We need the inner ring of a wheel bearing. It stands still on the spindle while twelve tapered rollers run round it.

Heights are from its back face. The spindle is 15 mm g6, with a root fillet up to 1 mm at that face. The standard sets the width at 13 mm.

Each roller is 8.9 mm long, 7.0 mm across at the large end and 6.4 mm at the small, with 0.5 mm edge radii. The large end is a sphere of 80 mm radius centred on the roller's axis; its tip sits at radius 15.26 mm, height 2.75 mm. The axis leans 8.76° inward, to an apex at height 101.8 mm.

A roller presses on the ring with up to 6.6 kN and pushes towards its large end with 0.46 kN. Keep rollers square and captive lengthwise; their cage lets them lift 0.4 mm. The cage's 27 mm bore surrounds the small end and must pass grease.

Quantity: 200,000 a year.

The rollers taper 2° a side, so a raceway at 8.76 − 2 = 6.76° shares their apex and they roll without sliding. A 6.6 kN line load needs hard steel: 100Cr6, forged, turned, hardened to 61 HRC and ground.

The large rib takes the 0.46 kN. Its face is a hollow cone tangent to the spherical roller ends, touching them at radius 13.8 mm. An undercut at its root lets the grinding wheels run out and reaches radius 13.3 mm, so the rib is 29 mm across to keep a ground land on both sides of the contact.

The small rib is 23.4 mm across. It stands 1.0 mm above the raceway, more than the rollers can lift, and leaves 1.8 mm for grease inside the cage. It clears the seated rollers by 0.3 mm. A 0.5 mm radius relief beside it frees the raceway wheel, leaving 7.6 mm of raceway.

The bore's back corner is R1.2 to clear the spindle's fillet.

CAD program (CadQuery, mm):

```python
"""Cone."""

from math import asin, cos, degrees, radians, sin, tan
import cadquery as cq

BORE = 15  # slides on a g6 spindle
WIDTH = 14.25  # with the cup seated
CONE_WIDTH = 13
CUP_ANGLE = 10.76
CUP_SMALL_D = 33.27
ROLLER_TAPER = 2  # half of the included angle
ROLLER_LENGTH = 8.9
ROLLER_END_R = 80  # spherical large end
REACH = 100.2  # from the apex to the large end
CHAMFER_R, CHAMFER_Z = 0.6, 0.7  # at the top of the bore
EDGE_R = 0.3  # ribs
SMALL_RIB_D = 23.4
LARGE_RIB_D = 29
RIB_GAP = 0.3  # between roller and small rib
RIB_CONTACT = 1.5  # the large rib touches the roller this far inside its axis
RELIEF_R = 0.5  # grinding relief at the small rib
RELIEF_DEPTH = 0.25  # under the raceway at both ribs
UNDERCUT_R = 0.4  # at the large rib's root, where the wheels for raceway and rib run out
UNDERCUT_DEPTH = 0.1  # under the rib's face
UNDERCUT_ANGLE = 40  # at which it is plunged
FLOOR_W, FLOOR_ANGLE = 1.1, 3  # the undercut's floor follows the edge of the boring bar that plunges it
BORE_BACK_R = 1.2  # clears the spindle's fillet
APEX = WIDTH + CUP_SMALL_D / 2 / tan(radians(CUP_ANGLE))
ROLLER_ANGLE = CUP_ANGLE - ROLLER_TAPER
CONE_ANGLE = ROLLER_ANGLE - ROLLER_TAPER
RIB_ANGLE = ROLLER_ANGLE - degrees(asin(RIB_CONTACT / ROLLER_END_R))


def radius_at(angle, z):
    """Radius at height z of the cone with that half-angle about the apex."""
    return (APEX - z) * tan(radians(angle))


def roller_radius(z):
    """Radius of a roller at z from its large end."""
    return (REACH - z) * tan(radians(ROLLER_TAPER))


def on_roller(z, out=0):
    """(r, z) in the bearing of the point z from a roller's large end and out from its axis."""
    a = radians(ROLLER_ANGLE)
    return (REACH - z) * sin(a) + out * cos(a), APEX - (REACH - z) * cos(a) + out * sin(a)


def end_sag(r):
    """How far a roller's spherical end falls away at radius r."""
    return r**2 / 2 / ROLLER_END_R


def large_rib(r):
    """Height of the large rib's face, a hollow cone that is tangent to the rollers' ends."""
    contact_r, contact_z = on_roller(end_sag(RIB_CONTACT), -RIB_CONTACT)
    return contact_z + (r - contact_r) * tan(radians(RIB_ANGLE))


def slope(angle):
    """Unit vector at that angle from +X."""
    return cq.Vector(cos(radians(angle)), sin(radians(angle)))


def corners(*points):
    first, *others = [cq.selectors.NearestToPointSelector(p) for p in points]
    return sum(others, first)


NECK = on_roller(ROLLER_LENGTH + RIB_GAP, SMALL_RIB_D / 2 - EDGE_R - on_roller(ROLLER_LENGTH)[0])[1]  # underside of the small rib
RELIEF = cq.Vector(radius_at(CONE_ANGLE, NECK - RELIEF_R) + RELIEF_R - RELIEF_DEPTH, NECK - RELIEF_R)
ROOT_Z = large_rib(on_roller(0, -roller_radius(0))[0])
ROOT = cq.Vector(radius_at(CONE_ANGLE, ROOT_Z), ROOT_Z)  # where raceway and large rib would meet
UNDERCUT = ROOT + slope(RIB_ANGLE) * (UNDERCUT_R - RELIEF_DEPTH) + cq.Vector(0, UNDERCUT_R - UNDERCUT_DEPTH)

bore, small, large = BORE / 2, SMALL_RIB_D / 2, LARGE_RIB_D / 2
large_edges = [(large, 0), (large, large_rib(large))]
raceway = [ROOT, (radius_at(CONE_ANGLE, RELIEF.y), RELIEF.y), (RELIEF.x, NECK)]
small_edges = [(small, NECK), (small, CONE_WIDTH)]
mouth = [(bore + CHAMFER_R, CONE_WIDTH), (bore, CONE_WIDTH - CHAMFER_Z)]
toe = UNDERCUT + slope(FLOOR_ANGLE - 90) * UNDERCUT_R
heel = toe + slope(FLOOR_ANGLE) * FLOOR_W
section = (
    cq.Sketch()
    .polygon([(bore, 0), *large_edges, *raceway, *small_edges, *mouth, (bore, 0)])
    .vertices(corners((bore, 0)))
    .fillet(BORE_BACK_R)
    .reset()
    .vertices(corners(*large_edges, *small_edges))
    .fillet(EDGE_R)
    .reset()
    .push([RELIEF])
    .circle(RELIEF_R, mode="s")
    .reset()
    .push([UNDERCUT])
    .circle(UNDERCUT_R, mode="s")
    .reset()
    .polygon([UNDERCUT, toe, heel, heel + slope(UNDERCUT_ANGLE), UNDERCUT], mode="s")
)
cone = cq.Workplane("XZ").placeSketch(section).revolve(360, (0, 0, 0), (0, 1, 0))

result = cone
```
